Inside each of a rover's two boxes a shelf carries the electronics and holds the side walls apart above the wheel drives. Datum: the shelf's middle, underside at z 0.

- Fits between two side frames 389 mm apart, each with holes for 4 mm rivets at y ±35, z 12; room 125 wide
- A blow on a wheel squeezes it endwise with up to 2.3 kN
- An upright truss plate is joined to one long side, at y 56.5, by 3 mm rivets at x ±105 and ±175, z 12
- Drives, 80 across, lie below, their axis at z −50
- Battery 180 × 106 × 75, 2.2 kg, in the middle; its strap takes M4 on 208 × 40
- Small unit: two M4 at x −155, y ±32
- Circuit board: M3 on 62 × 90, centred at x 152, lifted 8
- Same part for both boxes; four a year

The shelf is also a strut, so I fold it from 1.5 mm 5052 sheet with a lip 18 mm high on all four sides. The end lips lie flat on the side frames and pass the squeeze on by contact; two 4 mm rivets at each end hold them there. The long lips stiffen the shelf, and one has four holes for the truss plate.

At 113 mm outside width, 110 remains between the lips, which leaves the battery 2 mm on each side for padding. Two windows of 72 × 72 take out 41 g. Beside them the section is 41 × 1.5 + 2 × 16.5 × 1.5 = 111 mm², so 2.3 kN gives 21 MPa.

The lips stop short of the corners, so they fold without touching. Holes of 5.4 mm take pressed nuts and those of 4.2 take standoffs, so every unit is screwed down from above.

CAD program (CadQuery, mm):

```python
"""Tray."""

import cadquery as cq

BOX = 400
WALL = 1.5
BEND_R = 1.5
FRAME_T = 4
TRAY_Z, TRAY_W, TRAY_LIP, TRAY_RIVET_Y, TRAY_RIVET_Z = 250, 113, 18, 35, 262  # the tray braces the two drives
TRAY_L = BOX - 2 * (WALL + FRAME_T)
BRACE_TOP_X = (-175, -105, 105, 175)
WIDE_FEET, SMALL_X, SMALL_FEET = (208, 40), -155, 64
BOARD_X = 152
BOARD_HOLES = (62, 90)
SHEET_PLAY = 0.4  # where folded pieces meet, one of the two holes is so much wider
SMALL_HOLES = [(SMALL_X, e * SMALL_FEET / 2) for e in (1, -1)]


def corners(size, centre=(0, 0)):
    return [(centre[0] + i * size[0] / 2, centre[1] + j * size[1] / 2) for i in (-1, 1) for j in (-1, 1)]


def lip(plane, distance, length, height):
    """A flange that is folded up from a sheet on z = 0, with its outside so far out."""
    bend = BEND_R + WALL
    return (
        cq.Workplane(plane)
        .moveTo(distance - 2 * bend, 0)
        .lineTo(distance - bend, 0)
        .tangentArcPoint((distance, bend), relative=False)
        .lineTo(distance, height)
        .lineTo(distance - WALL, height)
        .lineTo(distance - WALL, bend)
        .tangentArcPoint((distance - bend, WALL), relative=False)
        .lineTo(distance - 2 * bend, WALL)
        .close()
        .extrude(length / 2, both=True)
    )


def make_tray():
    bend = BEND_R + WALL
    rivet_z = TRAY_RIVET_Z - TRAY_Z

    tray = cq.Workplane("XY").rect(TRAY_L - 2 * bend, TRAY_W - 2 * bend).extrude(WALL)
    long_lip = lip("YZ", TRAY_W / 2, TRAY_L - 2 * (bend + 2), TRAY_LIP)
    short_lip = lip("XZ", TRAY_L / 2, TRAY_W - 2 * (bend + 2), TRAY_LIP)
    tray = (
        tray.union(long_lip)
        .union(long_lip.mirror("XZ"))
        .union(short_lip)
        .union(short_lip.mirror("YZ"))
    )

    windows = (
        cq.Workplane("XY")
        .pushPoints([(44, 0), (-44, 0)])
        .rect(72, 72)
        .extrude(WALL)
        .edges("|Z")
        .fillet(10)
    )
    tray_rivets = (
        cq.Workplane("YZ")
        .pushPoints([(e * TRAY_RIVET_Y, rivet_z) for e in (1, -1)])
        .circle((4.1 + SHEET_PLAY) / 2)
        .extrude(BOX / 2, both=True)
    )
    brace_top_rivets = (
        cq.Workplane("XZ", origin=(0, TRAY_W / 2 + WALL, 0))
        .pushPoints([(x, rivet_z) for x in BRACE_TOP_X])
        .circle(3.1 / 2)
        .extrude(2 * WALL + 1)
    )
    feet_holes = (
        cq.Workplane("XY")
        .pushPoints(corners(WIDE_FEET) + SMALL_HOLES)
        .circle(5.4 / 2)
        .extrude(WALL)
    )
    board_holes = (
        cq.Workplane("XY")
        .pushPoints(corners(BOARD_HOLES, (BOARD_X, 0)))
        .circle(4.2 / 2)
        .extrude(WALL)
    )
    return (
        tray.cut(windows)
        .cut(tray_rivets)
        .cut(brace_top_rivets)
        .cut(feet_holes)
        .cut(board_holes)
    )


result = make_tray()
```
